Two rectifier diodes give their current through their metal bases. This part collects it, passes their heat to the sink below and brings the current out to a cable. The sink's top is 96 x 110 mm; its centre is the datum. The diode bases, 92 x 26 mm, lie at y = ±40 along x, with M6 screws into the sink at x = ±40. A thermostat and two snubbers are screwed down through the part with M3, at (-25, ±12) and (15, ±17). The cable's M8 lug sits outside the case at x = -93, y = -35, with its contact face 23.5 mm below the sink's top. On the way, the part passes an opening 29 mm wide and 5 mm high. It carries 5,000 A for 5 ms every 1.5 s, which is 289 A rms. We build 300 a year.

Current and heat both leave through the diode bases, so one copper plate lies between them and the sink. It covers the sink's whole top, 96 x 110 mm, and spreads the heat beyond the bases.

The output is a tongue of the same plate, 24 mm wide, so there is no further joint between the diodes and the cable's lug. Its section is 24 x 4 = 96 mm2, which gives 3.0 A/mm2 at 289 A rms. The 4 mm thickness also passes the 5 mm opening with 0.5 mm above and below.

The tongue steps down by 23.5 mm in two square bends with a 4 mm inside radius. The first bend starts 4 mm beyond the plate's edge, so the wide part stays flat on the sink.

The blank is laser-cut with its M6 and M8 clearance holes. The four 3.4 mm holes are smaller than the plate is thick and are drilled. Then the tongue is bent.

CAD program (build123d, mm):

```python
"""Plus plate. The centre of the sink's top, the brief's datum, lies at x = -70, y = 0, z = 0."""

from dataclasses import dataclass
from math import dist
from build123d import *

UP = (0, 0, 1)
DOWN = (0, 0, -1)
RIGHT = (1, 0, 0)
LEFT = (-1, 0, 0)
BACK = (0, 1, 0)
SIDES = (-1, 1)
STANDING = (Align.CENTER, Align.CENTER, Align.MIN)
G18, G14 = 9.7, 13.2  # pipe threads G1/8 and G1/4, ISO 228
PITCH = {3: 0.5, 4: 0.7, 5: 0.8, 6: 1, 8: 1.25, 10: 1.25, 12: 1, 16: 1, 20: 1.5, 28: 1.5, G18: 0.907, G14: 1.337}
CLEAR = {3: 3.4, 4: 4.5, 5: 5.5, 6: 6.6, 8: 9}  # ISO 273, medium


@dataclass(frozen=True)
class Holes:
    """Like holes: their mouths, the way they go in, diameter and depth. Kind: drilled, tapped, reamed or flat (bottomed)."""

    spots: list
    way: tuple
    d: float
    depth: float
    kind: str = "drilled"
    blind: bool = False
    sink: float = 0

    @property
    def pilot(self):
        return round(self.d - PITCH[self.d], 2)

    @property
    def pilot_depth(self):
        return self.depth + 3 * PITCH[self.d]


def grid(xs, ys, zs):
    return [(x, y, z) for x in xs for y in ys for z in zs]


def pair(half, middle=0):
    return (middle - half, middle + half)


SHEET = 1.5
SINK_W = 110
SINK_H = 32
SINK_BASE = 8
SINK_LEG = 10
SINK_SCREW_IN = 20
MODULE_HOLES = 80  # TO-244 and 45 mm power modules


def sink_feet(length):
    return Holes(grid(pair(length / 2 - SINK_SCREW_IN), pair((SINK_W - SINK_LEG) / 2), [0]), UP, 4, 10, "tapped", True)


PAD_T = 6
COPPER = 4
BAR_W = 24
RECTIFIER_X = -70
RECTIFIER_L = 96
DIODE_Y = 40
BAR_DROP_X = -128
TERMINAL_X = -163
TERMINAL_Z = 16
PLUS_Y = -35
PAD_TOP = SHEET + PAD_T
PLUS_Z = PAD_TOP + SINK_H
THERMOSTAT_SCREW, RECTIFIER_THERMOSTAT_X, SNUBBER_Y, SNUBBER_FOOT = 12, -95, 17, 15
SINK_FAN_HOLES = 24
SINK_FAN_Y = 22
RECTIFIER_SINK_HOLES = [
    sink_feet(RECTIFIER_L),
    Holes(grid(pair(MODULE_HOLES / 2), pair(DIODE_Y), [SINK_H]), DOWN, 6, SINK_BASE, "tapped"),
    Holes(grid([RECTIFIER_THERMOSTAT_X - RECTIFIER_X], pair(THERMOSTAT_SCREW), [SINK_H]) + grid([SNUBBER_FOOT], pair(SNUBBER_Y), [SINK_H]), DOWN, 3, SINK_BASE, "tapped"),
    Holes(grid([RECTIFIER_L / 2], [y for s in SIDES for y in pair(SINK_FAN_HOLES / 2, s * SINK_FAN_Y)], [SINK_H - SINK_BASE / 2]), LEFT, 3, 8, "tapped", True),
]
PLUS_PLATE_HOLES = [Holes([(RECTIFIER_X + x, y, COPPER) for x, y, _ in RECTIFIER_SINK_HOLES[2].spots], DOWN, CLEAR[3], COPPER)]


def seat(spot, way=UP, x=None):
    """A place at spot whose z axis points along way."""
    return Plane(origin=spot, x_dir=x or (BACK if abs(Vector(way).X) > 0.9 else Vector(BACK).cross(Vector(way)) if abs(Vector(way).Y) < 0.9 else RIGHT), z_dir=way).location


def boss(spots, way, d, length, mode=Mode.ADD):
    """Round bosses, or bores, from spots along way."""
    with Locations(*[seat(spot, way) for spot in spots]):
        Cylinder(d / 2, length, align=STANDING, mode=mode)


def drill(table):
    """The holes of a table, with the tap drill's run-on under blind threads and with their countersinks."""
    for holes in table:
        boss(holes.spots, holes.way, holes.d, holes.depth, Mode.SUBTRACT)
        if holes.kind == "tapped" and holes.blind:
            boss(holes.spots, holes.way, holes.pilot, holes.pilot_depth, Mode.SUBTRACT)
        if holes.sink:
            with Locations(*[seat(spot, holes.way) for spot in holes.spots]):
                Cone(holes.sink / 2, 0, holes.sink / 2, align=STANDING, mode=Mode.SUBTRACT)


def outline(corners, plane=Plane.XY):
    """A sketch through corners (x, y) or (x, y, radius)."""
    points = [corner[:2] for corner in corners]
    clockwise = sum(a[0] * b[1] - a[1] * b[0] for a, b in zip(points, points[1:] + points[:1])) < 0
    with BuildSketch(plane) as sketch:
        Polygon(*(points[::-1] if clockwise else points), align=None)
        for radius in sorted({corner[2] for corner in corners if len(corner) == 3}):
            spots = [corner[:2] for corner in corners if corner[2:] == (radius,)]
            fillet([v for v in sketch.vertices() if any(dist((v.X, v.Y), spot) < 0.001 for spot in spots)], radius)
    return sketch.sketch


def rounded(width, height, radius, plane=Plane.XY, spots=((0, 0),)):
    """A sketch of rounded rectangles."""
    with BuildSketch(plane) as sketch:
        with Locations(*spots):
            RectangleRounded(width, height, radius)
    return sketch.sketch


def folded(path, thickness, plane):
    """The section of a sheet whose middle follows path round square bends, with one thickness as inside radius."""
    points = [Vector(point) for point in path]
    ways = [(b - a).normalized() for a, b in zip(points, points[1:])]
    flanks = {-1: [], 1: []}
    for point, before, after in zip(points, [Vector()] + ways, ways + [Vector()]):
        across, turn = Vector(UP).cross(before + after) * (thickness / 2), before.cross(after).Z
        for side, flank in flanks.items():
            corner = point + across * side
            flank.append((corner.X, corner.Y, thickness * (1 if turn * side > 0 else 2)) if turn else (corner.X, corner.Y))
    return outline(flanks[-1] + flanks[1][::-1], plane)


def output_bar(start, height):
    """A bar that steps down from height and leaves the box, with a hole for an M8 lug."""
    high, low = COPPER / 2, COPPER / 2 + TERMINAL_Z - height
    with BuildPart() as bar:
        extrude(folded([(start, high), (BAR_DROP_X, high), (BAR_DROP_X, low), (TERMINAL_X - BAR_W / 2, low)], COPPER, Plane.XZ), BAR_W / 2, both=True)
        boss([(TERMINAL_X, 0, TERMINAL_Z - height)], UP, CLEAR[8], COPPER, Mode.SUBTRACT)
    return bar.part


with BuildPart() as plate:
    extrude(rounded(RECTIFIER_L, SINK_W, 2, spots=[(RECTIFIER_X, 0)]), COPPER)
    with Locations((0, PLUS_Y)):
        add(output_bar(RECTIFIER_X, PLUS_Z))
    boss(grid(pair(MODULE_HOLES / 2, RECTIFIER_X), pair(DIODE_Y), [0]), UP, CLEAR[6], COPPER, Mode.SUBTRACT)
    drill(PLUS_PLATE_HOLES)

result = plate.part
```
